Where each fork meets the carriage plate, the joint needs help from above. Each fork gets two of these pieces, so we need 1,200 a year.

Datum: the corner between the plate's rear face and the fork's top. The plate is 35 thick and runs far up from there. The fork's skin is 8 thick and flat to 64 on each side of its middle; below it, an 8 mm bar stands on edge from 56 to 64. The pallet comes to rest 28 from the plate and must not touch your part.

A fork carries 700 kg at 628 from the plate, which is 4.3 kN m at the corner, 50,000 times a year for ten years. Fatigue at the welds decides.

The pallet leaves only 28 mm, so the usual long triangle is out. This gusset stands upright: 80 high against the plate and 17 long at the foot. It takes pull out of the fork's skin and spreads it up the plate.

It is 15 thick, wide enough to cover the bar beneath. The sloping edge narrows to 5 at the top, so the stiffness fades out there. At the foot it runs into the skin in a 20 mm radius, because a sharp toe would start a crack. The piece ends at 17, still 2.4 high, and its weld, ground to the same radius, carries the curve down to the skin. With the slope's foot at 15, that weld would run out only at 32.7 and leave half a millimetre of itself under the pallet's edge at 28. So the slope's foot is at 7, and the radius runs out at 26.5, 1.5 short of the pallet. I expect about 265 MPa locally in that radius, still to be tested. That estimate is for a slope's foot at 15; with the foot at 7 the gusset is 6.5 deep where the radius begins, instead of 12.8, and the stress may be higher. S355 of this thickness yields at 355, but over 500,000 lifts fatigue sets the limit: a weld ground smooth, of class 112 at two million cycles, stands 112 x 4^(1/3) = 178 MPa. At 265 it would last about 150,000 lifts, three years of the ten. So the heel misses its life. It needs at least half as much section modulus again, 265 / 178 = 1.49, to bring this stress down to 178 with the slope's foot at 7. I ask that of the designers of the fork and the carriage plate, before any gusset is cut.

The foot is bevelled 6.5 from both sides down to a 2 mm root face, so it can be welded right through. The outline is laser cut and its edges tumbled.

The model, in CadQuery:

```python
"""Heel gusset."""

import cadquery as cq

GUSSET, GUSSET_T, GUSSET_R = (17, 80, 7, 5), 15, 20  # over each heel bar: length, height, and the slope's foot and top; its weld is ground out in the same radius
HEEL_ROOT = 2  # root face of the heel's welds, which are bevelled at 45 degrees and welded through
GUSSET_BEVEL = (GUSSET_T - HEEL_ROOT) / 2


def make_heel_gusset():
    """The plate is at x = 0, and the fork's top at y = 0."""
    length, height, foot, top = GUSSET
    blank = cq.Workplane("XY").box(length, height, GUSSET_T, centered=False).translate((-length, 0, 0))
    bevels = (
        cq.Workplane("YZ")
        .pushPoints([(0, 0), (0, GUSSET_T)])
        .polygon(4, 2 * GUSSET_BEVEL)
        .extrude(-length)
    )  # weld bevels
    return (
        cq.Workplane("XY")
        .polyline([(0, -1), (0, height), (-top, height), (-foot, 0), (-2 * length, 0), (-2 * length, -1)])
        .close()
        .extrude(GUSSET_T)
        .edges(cq.selectors.NearestToPointSelector((-foot, 0, GUSSET_T / 2)))
        .fillet(GUSSET_R)
        .intersect(blank)
        .cut(bevels)
    )


result = make_heel_gusset()
```
